A servo gearmotor hangs under a 12 mm bracket and drives a vertical shaft by a short belt. To tension the belt the motor slides in slots, 10 mm toward the shaft and 2 mm away. I need the part on top of the bracket that clamps the motor and lets one screw pull it.

From the motor axis: four M6 screws come up on a 66 mm square, through the 8 mm motor flange and the bracket. The pulley's clamping nut, 38 mm across flats, turns on the axis and reaches down to 6 mm above the bracket. The neighbouring shaft, 85 mm away, has the same nut. On the opposite side a fixed lug begins at 49 mm; the pulling screw passes through it, 6 mm above the bracket. Belt pull is 2,000 N at peak. Make 10 a year.

Four loose nuts would turn and could not be pulled, so one plate carries all the threads. It is 12 mm S235, laser-cut, 84 mm square, tapped and zinc plated, since it slides on the bracket and is not welded.

The M6 x 30 screws use 20 mm for flange and bracket and leave 10 mm in the plate. The 50 mm bore clears the turning nut, which is 43.9 mm across its corners and dips 6 mm into the plate, by 3 mm all round.

The pulling screw is an M6 in the middle of one edge, at half the thickness. Its hole is 15 mm deep, and 17 mm of metal lies between edge and bore, so 2 mm remains.

The half width of 42 mm leaves 7 mm to the lug. With the motor slid fully toward the shaft, 85 - 10 - 42 - 22 = 11 mm remains to the neighbouring nut. Once the belt is tight, the four screws hold the motor by friction.

The model, in OpenSCAD:

```openscad
// Nut plate, drawn at its place in the machine: y points up, the motor axis stands at x = 3050, z = 135, the bracket's top lies at y = 691, and the neighbouring shaft is toward -x.

$fn = 96;
eps = 0.01;

PLATE = 12;
SHAFT_W = 135;
UPRIGHT_MOTOR_X = 3050;
UPRIGHT_MOTOR_V = 679;
NUT_PLATE = 84;
CORNER_RADIUS = 5;

LARGE_MOTOR_PILOT = 50;
LARGE_MOTOR_HOLES = 33;
LARGE_MOTOR_M = 6;

DRAW_LUG_X = [3099, 3111];
DRAW_SCREW_M = 6;
DRAW_SCREW_PITCH = 1;
DRAW_SCREW_LENGTH = 30;
DRAW_SCREW_GRIP = DRAW_LUG_X[1] - UPRIGHT_MOTOR_X - NUT_PLATE / 2;  // from the head to the thread

// A hole from `start` to `end` below the origin, open at its start.
module bore(d, start, end) {
    translate([0, 0, -end])
        cylinder(d = d, h = end - start + eps);
}

// A blind tapped hole, with room for the tap's lead.
module tap(m, pitch, length, grip) {
    bore(m, grip, length + 2 * pitch);
    bore(m - pitch, grip, length + 4 * pitch);
}

module plate_outline() {
    difference() {
        offset(r = CORNER_RADIUS)
            square(NUT_PLATE - 2 * CORNER_RADIUS, center = true);
        circle(d = LARGE_MOTOR_PILOT);
        for (u = [-1, 1], v = [-1, 1])
            translate([u * LARGE_MOTOR_HOLES, v * LARGE_MOTOR_HOLES])
                circle(d = LARGE_MOTOR_M);
    }
}

difference() {
    translate([UPRIGHT_MOTOR_X, UPRIGHT_MOTOR_V + 2 * PLATE, SHAFT_W])
        rotate([90, 0, 0])
            linear_extrude(PLATE)
                plate_outline();

    translate([DRAW_LUG_X[1], UPRIGHT_MOTOR_V + 1.5 * PLATE, SHAFT_W])
        rotate([0, 90, 0])
            tap(DRAW_SCREW_M, DRAW_SCREW_PITCH, DRAW_SCREW_LENGTH, DRAW_SCREW_GRIP);
}
```
